- Turns the auger of a hand-cranked meat grinder: at least 10 N m from a hand push of at most 80 N.
- Datum: the hub's front face at z 0 on the auger's axis; z runs back toward the user.
- Auger tail: square, 14.5 mm across flats at z 0, flanks closing at 8°, 8.5 mm long. The crank must seat without play and come off by hand.
- M6 × 16 wing screw in the tail, with 12 mm of thread to engage; its boss is 11 mm across.
- Grip: 71 mm long, parallel to the axis, on a steel pin. The pin's 7.5 mm knurled shank enters 7 mm; its 5.9 mm tail comes out 11 mm from the entry face and is peened.
- Fixed parts end at z −2.
- Washed by hand. 50,000 a year.

A radius of 140 mm turns 80 N into 11.2 N m. The crank is die cast in A380, with its socket cored along the pull.

The socket has the tail's 8° flanks and is 10 mm deep, so the screw can draw it on by another 1.5 mm and take up all play. The screw's seat at z 12.5 lies 4 mm behind the tail, which gives it the 12 mm of thread.

The arm is 7 mm thick and tapers from 16 to 12 mm wide, with a shallow channel in its front. Where it leaves the thicker root the moment is 80 × 0.117 = 9.4 N m; on about 250 mm³ that is 37 MPa. The offset grip adds some 18 MPa of torsion. A hard jam can still bend the arm slightly.

At the end a ball, flattened to 11 mm, is drilled 6 mm through and opened to 7.45 mm for the pin's press fit.

The model, in FreeCAD:

```python
"""Crank."""

import FreeCAD as App
import Part
from FreeCAD import Vector
import math

DRAFT = 1.5
BLEND = 0.8
TAIL_FLATS = 14.5
TAIL_L = 8.5
TAIL_TAPER = 8
DRAW = 1.5
CRANK_R = 140
HUB_D = 24.5
HUB_L = 13.5
HUB_RECESS_D, HUB_RECESS, HUB_HOLE, SOCKET_CORNER = 12.6, 1, 6.6, 2.2
ARM_Z, ARM_T, ARM_W = 8, 7, (16, 12)
CHANNEL, CHANNEL_W, CHANNEL_DEPTH = (23, 124), 6.5, 1.2
BALL_D, BALL_L = 15.5, 11
PIN_TAIL_D = 6
PIN_SUNK = 7
PIN_SEAT_D = 7.45  # the pin's knurled shank is pressed into this
RISE = math.tan(math.radians(DRAFT))
DRILL_CONE = math.tan(math.radians(31))
Z_AXIS = Vector(0, 0, 1)


def turned(points):
    """A solid of revolution about Z from (r, z) points."""
    outline = Part.makePolygon([Vector(r, 0, z) for r, z in points + points[:1]])
    return Part.Face(outline).revolve(Vector(0, 0, 0), Z_AXIS, 360)


def rounded(centres, radius):
    """A closed wire with round corners about the centres, which run counter-clockwise."""
    arcs = []
    for i, centre in enumerate(centres):
        before = (centre - centres[i - 1]).normalize()
        after = (centres[(i + 1) % len(centres)] - centre).normalize()
        start = centre + before.cross(Z_AXIS) * radius
        middle = centre + (before - after).normalize() * radius
        end = centre + after.cross(Z_AXIS) * radius
        arcs.append((start, middle, end))
    edges = []
    for i, (start, middle, end) in enumerate(arcs):
        edges.append(Part.Arc(start, middle, end).toShape())
        edges.append(Part.LineSegment(end, arcs[(i + 1) % len(arcs)][0]).toShape())
    return Part.Wire(edges)


def tapered(centres, radius, height, taper):
    """A solid with round corners that narrows upward by the taper angle."""
    top = [c + Z_AXIS * height for c in centres]
    top_radius = radius - height * math.tan(math.radians(taper))
    return Part.makeLoft([rounded(centres, radius), rounded(top, top_radius)], True, True)


# arm, which thickens toward the hub
arm_bottom, arm_top = ARM_Z - ARM_T / 2, ARM_Z + ARM_T / 2
run, drop = CHANNEL[0] - HUB_D / 4, arm_bottom - 0.8
bend_r = (run**2 + drop**2) / (2 * drop)
half_bend = math.atan2(drop, run)
p1 = Vector(CRANK_R - 1, HUB_D / 2, arm_bottom)
p2 = Vector(CHANNEL[0], HUB_D / 2, arm_bottom)
p3 = Vector(CHANNEL[0] - bend_r * math.sin(half_bend), HUB_D / 2, arm_bottom - bend_r * (1 - math.cos(half_bend)))
p4 = Vector(HUB_D / 4, HUB_D / 2, 0.8)
p5 = Vector(HUB_D / 4, HUB_D / 2, arm_top)
p6 = Vector(CRANK_R - 1, HUB_D / 2, arm_top)
arm_profile = Part.Face(
    Part.Wire(
        [
            Part.LineSegment(p1, p2).toShape(),
            Part.Arc(p2, p3, p4).toShape(),
            Part.LineSegment(p4, p5).toShape(),
            Part.LineSegment(p5, p6).toShape(),
            Part.LineSegment(p6, p1).toShape(),
        ]
    )
).extrude(Vector(0, -HUB_D, 0))
sections = []
for z in (0, ARM_Z, 2 * ARM_Z):
    inset = abs(z - ARM_Z) * math.tan(math.radians(2 * DRAFT))
    y1, y2 = ARM_W[0] / 2 - inset, ARM_W[1] / 2 - inset
    corners = [(0, -y1), (CRANK_R, -y2), (CRANK_R, y2), (0, y1), (0, -y1)]
    sections.append(Part.makePolygon([Vector(x, y, z) for x, y in corners]))
arm = Part.makeLoft(sections, True, True).common(arm_profile)
arm = arm.makeFillet(1.8, [e for e in arm.Edges if e.Length > 2 * ARM_T + 3 and abs(e.CenterOfMass.z - ARM_Z) > 1])
channel = tapered(
    [Vector(CHANNEL[0] + CHANNEL_W / 2, 0, arm_bottom), Vector(CHANNEL[1] - CHANNEL_W / 2, 0, arm_bottom)],
    CHANNEL_W / 2,
    CHANNEL_DEPTH,
    30,
)
channel = channel.makeFillet(1.5, [e for e in channel.Edges if e.CenterOfMass.z > arm_bottom + CHANNEL_DEPTH - 0.1])

# hub and ball
hub = turned([(0, 0), (HUB_D / 2 - ARM_Z * RISE, 0), (HUB_D / 2, ARM_Z), (HUB_D / 2 - (HUB_L - ARM_Z) * RISE, HUB_L), (0, HUB_L)])
hub = hub.makeFillet(0.8, [e for e in hub.Edges if abs(e.CenterOfMass.z - HUB_L / 2) > HUB_L / 2 - 0.1])
ball_box = Part.makeBox(
    BALL_D + 1,
    BALL_D + 1,
    BALL_L,
    Vector(CRANK_R - (BALL_D + 1) / 2, -(BALL_D + 1) / 2, ARM_Z - BALL_L / 2),
)
ball = Part.makeSphere(BALL_D / 2, Vector(CRANK_R, 0, ARM_Z)).common(ball_box)
crank = arm.cut(channel).fuse(hub).fuse(ball)
# the blend runs where the arm meets the ball
crank = crank.makeFillet(BLEND, [e for e in crank.Edges if CRANK_R - BALL_D / 2 < e.CenterOfMass.x < CRANK_R - 1])

# tapered square socket, and the seat of the screw
floor, seat = TAIL_L + DRAW, HUB_L - HUB_RECESS
corner = (TAIL_FLATS / 2 - SOCKET_CORNER) * math.sqrt(2)
socket = tapered(
    [Vector(corner, 0, 0), Vector(0, corner, 0), Vector(-corner, 0, 0), Vector(0, -corner, 0)],
    SOCKET_CORNER,
    floor,
    TAIL_TAPER,
)
screw_seat = turned([(0, floor), (HUB_HOLE / 2, floor), (HUB_HOLE / 2 + 0.1, seat), (HUB_RECESS_D / 2, seat), (HUB_RECESS_D / 2 + 0.2, HUB_L), (0, HUB_L)])
crank = crank.cut(socket).cut(screw_seat)

# hole and pressed seat of the pin
floor, wide = ARM_Z + BALL_L / 2 - PIN_SUNK, PIN_SEAT_D / 2
pin_hole = Part.makeCylinder(PIN_TAIL_D / 2, HUB_L + 1, Vector(CRANK_R, 0, 0))
pin_seat = turned([(0, floor - wide * DRILL_CONE), (wide, floor), (wide, HUB_L + 1), (0, HUB_L + 1)]).translated(Vector(CRANK_R, 0, 0))

result = crank.cut(pin_hole).cut(pin_seat)
Part.show(result)
```
